To trim the dose of a hand dispenser by at least 0.1 mL either way, its piston, of 100.3 mm² area, must be moved 1.5 mm up or down in its mount and locked there. Design the piece that holds the piston's steel tube, 10 mm across with a knurled end, and screws through the mount's 18 x 1 thread; from the underside of that thread as datum, the thread ends at 8 mm, a 5 mm locknut sits on it, and the tube's end stands at 9.5 mm in mid-setting. A 10 mm hexagon key turns it from above, in that setting other parts come within 5.5 mm below and 19.2 mm above the datum, with a ring of 19.7 mm bore round the screw's axis reaching down to 16.4 mm above it, the tube pulls and pushes with up to 20 N, the whole is steamed at 121 °C, and the yearly need is 20,000.

One turn of the 18 x 1 thread moves the piston 1 mm, and 1 mm x 100.3 mm² is 0.1 mL, so 1.5 turns give 0.15 mL each way.

The length follows from the travel. Mount and locknut together take 13 mm of thread, the travel adds 3 mm, and 1 mm to spare at each end makes 18 mm. Both threads are then filled at either limit, and the screw still clears the parts above and below.

The tube sits in a 9.9 mm socket, 12 mm deep, with a widened mouth to start it. A 2 mm web closes the socket and takes the push. Above the web is the key's hexagon, 4 mm deep.

The screw is polypropylene, which bears the steam, and is moulded between two splits that form the thread. The socket is bored afterwards: 0.5° of draft over 12 mm would change its diameter by 0.2 mm, twice the press fit's 0.1 mm.

The part in CadQuery (millimetres):

```python
"""Calibration screw. Holds the piston's steel tube (the core); a hexagon key turns it in the mount.

z = 0 is the screw's lower end, 2.5 mm below the brief's datum in mid-setting.
"""

import math

import cadquery as cq

DRAFT = 0.5
GRIP = 0.1  # interference of the press fits
TRIM_THREAD = (18, 1)  # one turn trims the dose by 0.1 mL
CORE_D = 10
HEX_KEY_AF = 10
HEX_KEY_DEPTH = 4
TRIM_L = 18
SOCKET_DEPTH = 12


def hexagon(across, height, start=0, taper=0):
    end_across = across - 2 * height * math.tan(math.radians(taper))
    corner_ratio = 1 / math.cos(math.pi / 6)
    return (
        cq.Workplane("XY", origin=(0, 0, start))
        .polygon(6, across * corner_ratio)
        .workplane(offset=height)
        .polygon(6, end_across * corner_ratio)
        .loft(ruled=True)
    )


r, socket = TRIM_THREAD[0] / 2, (CORE_D - GRIP) / 2
screw = (
    cq.Workplane("XZ")
    .polyline([
        (socket + 0.5, 0), (r, 0), (r, TRIM_L - 0.5), (r - 0.5, TRIM_L),
        (0, TRIM_L), (0, SOCKET_DEPTH), (socket, SOCKET_DEPTH), (socket, 1),
    ])
    .close()
    .revolve(360, (0, 0), (0, 1))
    .cut(hexagon(HEX_KEY_AF + 0.1, HEX_KEY_DEPTH, start=TRIM_L - HEX_KEY_DEPTH, taper=-DRAFT))
)

result = screw
```
